This part carries the film gear of a pallet wrapper on its lift trolley. Positions are in mm: left or right of the mast's centre, then behind the trolley's face; heights are from the ground with the lift down. Three upright film shafts stand in 24 mm flanged bearings at right 22/67.5, right 158/49.5 and right 75/102.5, and must be parallel. A 20 kg reel turns on a post at left 150/146.5. The trolley takes M8 bolts at left 45 and 95, heights 370 and 610. A head plate for the shafts' tops joins at height 614, from right 97 to right 10. Below, a foot guard hangs at right 170/78.5, left 276/39.5, right 170/273.5 and left 276/273.5; it rises to height 45.4. As it rises it lifts a cam, which slides in an 18 mm bush at left 4/162.5 and opens a safety switch; two M4 screws hold the switch at right 6/132.5 and left 14/132.5. One cable comes in from the trolley through a grommet in an 18 mm hole at right 14.9, height 585. Two clips with M5 screws, at right 4, heights 250 and 565, hold the switch's cable. The film's lower edge runs at height 82. The film pulls 150 N. We need 200 a year.

Only 36.6 mm lie between the risen guard and the film, so the floor must be thin. A single S235 sheet of 6.35 mm, laser-cut and folded once, makes floor and upright web. The floor's underside is at 55 mm. The reel bends the fold with 196 N × 0.1465 m = 29 N·m; over the 220 mm wide web that is about 20 MPa.

Two ribs are welded into the corner to keep it square. Welding moves the sheet, so the three bearing seats, the seat of the cam's bush and the dowel holes for the head plate are reamed afterwards.

The floor is 474 mm wide, to reach the outer hangers. Its rear edge is cut back between two ears 34 mm wide, which carry the rear hangers without the weight of a full plate. The hanger holes are 12 mm, so that the guard can tilt. The web also has a window of 80 x 140 mm.

The part in FreeCAD (millimetres):

```python
"""Carriage base. The origin lies on the ground, in line with the mast's centre and 352.53 ahead of the trolley's face (WEB_Y); +x is left, +y is to the rear, +z is up."""

import math

import FreeCAD as App
import Part
from FreeCAD import Vector

PLATE = 9.53
THICK = 6.35
THICK_R = 8
CLEAR = {3: 3.4, 4: 4.5, 5: 5.5, 6: 6.6, 8: 9, 10: 11, 12: 13.5, 16: 17}  # clearance holes, ISO 273
F6901 = (12, 24, 6)
F6901_SEAT = F6901[1] - 0.01
BUSH_OD = 18
SMALL_WAY = 18
TONGUE_X = 11.7
TROLLEY_Y = 343
TROLLEY_WAY = (-TONGUE_X - THICK / 2, 585)
WEB_Y, WEB_X, BASE_Z, HEAD_Z = TROLLEY_Y + PLATE, (-105, 115), 55, 652  # HEAD_Z: top of the head plate
BASE_X = (-184, 290)
BASE_Y = (378, 560)
HEAD_UNDER = HEAD_Z - THICK
WEB_BOLTS = [(x, z) for x in (45, 95) for z in (370, 610)]
HEAD_BOLTS = [(-80, 614), (-50, 614)]
HEAD_DOWELS = [(-97, 614), (-10, 614)]
DOWEL = (6, 12)
WEB_CLIPS = [(-4, 250), (-4, 565)]
FILM_IDLERS = [(-22, 420), (-158, 402)]
ROLLER_AT = (-75, 455)
REEL_AT = (150, 499)
GUARD_REAR = 642
CAM_AT = (4, 515)
HANGERS, BASE_EAR = [(-170, 431), (276, 392), (-170, 626), (276, 626)], 34  # the guard hangs near its corners, at the rear from two ears of the base
HANGER_HOLE = 12
SWITCH_GAP = 22
SWITCH_SCREWS = [(x, -SWITCH_GAP - 8) for x in (-10, 10)]


def outline(*points):
    """A polygon; a third number rounds that corner."""
    corners = [Vector(p[0], p[1], 0) for p in points]
    arcs, ends = [], []
    for i, (p, point) in enumerate(zip(corners, points)):
        if len(point) < 3:
            ends.append((p, p))
            continue
        r = point[2]
        a = (corners[i - 1] - p).normalize()
        b = (corners[(i + 1) % len(corners)] - p).normalize()
        half = a.getAngle(b) / 2
        reach = r / math.tan(half)
        start, end = p + a * reach, p + b * reach
        middle = p + (a + b).normalize() * (r / math.sin(half) - r)
        arcs.append((i, Part.Arc(start, middle, end).toShape()))
        ends.append((start, end))
    arcs = dict(arcs)
    edges = []
    for i, (start, end) in enumerate(ends):
        if i in arcs:
            edges.append(arcs[i])
        edges.append(Part.LineSegment(end, ends[(i + 1) % len(ends)][0]).toShape())
    return Part.Face(Part.Wire(edges))


def holes(d, points, plane, reach=30):
    """Round holes square to a plane, this far to each side of it."""
    return [Part.makeCylinder(d / 2, 2 * reach, Vector(x, y, -reach)).transformed(plane.toMatrix()) for x, y in points]


def about(centre, points):
    return [(centre[0] + u, centre[1] + v) for u, v in points]


def carriage_plan(*notch):
    """The outline that base and foot guard share, with these corners in its rear edge."""
    (right, left), front = BASE_X, BASE_Y[0]
    return outline((WEB_X[0], WEB_Y), (WEB_X[1], WEB_Y), (WEB_X[1], front, 4), (left, front, 10), (left, GUARD_REAR, 14), *notch, (right, GUARD_REAR, 14), (right, front, 10), (WEB_X[0], front, 4))


(right, left), rear = BASE_X, BASE_Y[1]
top = HEAD_UNDER - 6
section = outline(
    (WEB_Y, top),
    (WEB_Y, BASE_Z, THICK_R + THICK),
    (GUARD_REAR, BASE_Z),
    (GUARD_REAR, BASE_Z + THICK),
    (WEB_Y + THICK, BASE_Z + THICK, THICK_R),
    (WEB_Y + THICK, top),
)
side = App.Placement(Vector(right, 0, 0), App.Rotation(Vector(1, 1, 1), 120))  # x along y, y along z
base = section.extrude(Vector(0, 0, left - right)).transformed(side.toMatrix())
notch = (left - BASE_EAR, GUARD_REAR, 14), (left - BASE_EAR, rear, 30), (right + BASE_EAR, rear, 30), (right + BASE_EAR, GUARD_REAR, 14)
base = base.common(carriage_plan(*notch).extrude(Vector(0, 0, HEAD_Z)))

floor = App.Placement(Vector(0, 0, BASE_Z), App.Rotation())
web = App.Placement(Vector(0, WEB_Y, 0), App.Rotation(Vector(1, 0, 0), 90))
cuts = holes(F6901_SEAT, [*FILM_IDLERS, ROLLER_AT], floor)
cuts += holes(CLEAR[12], [REEL_AT], floor)
cuts += holes(BUSH_OD, [CAM_AT], floor)
cuts += holes(4, about(CAM_AT, SWITCH_SCREWS), floor)
cuts += holes(HANGER_HOLE, HANGERS, floor)
cuts += holes(CLEAR[8], [*WEB_BOLTS, *HEAD_BOLTS], web)
cuts += holes(DOWEL[0], HEAD_DOWELS, web)
cuts += holes(5, WEB_CLIPS, web)
cuts += holes(SMALL_WAY, [TROLLEY_WAY], web)
window = outline((-85, 410, 15), (-5, 410, 15), (-5, 550, 15), (-85, 550, 15)).extrude(Vector(0, 0, 4 * THICK))
cuts.append(window.translated(Vector(0, 0, -2 * THICK)).transformed(web.toMatrix()))
base = base.cut(cuts).removeSplitter()

result = base
Part.show(result)
```
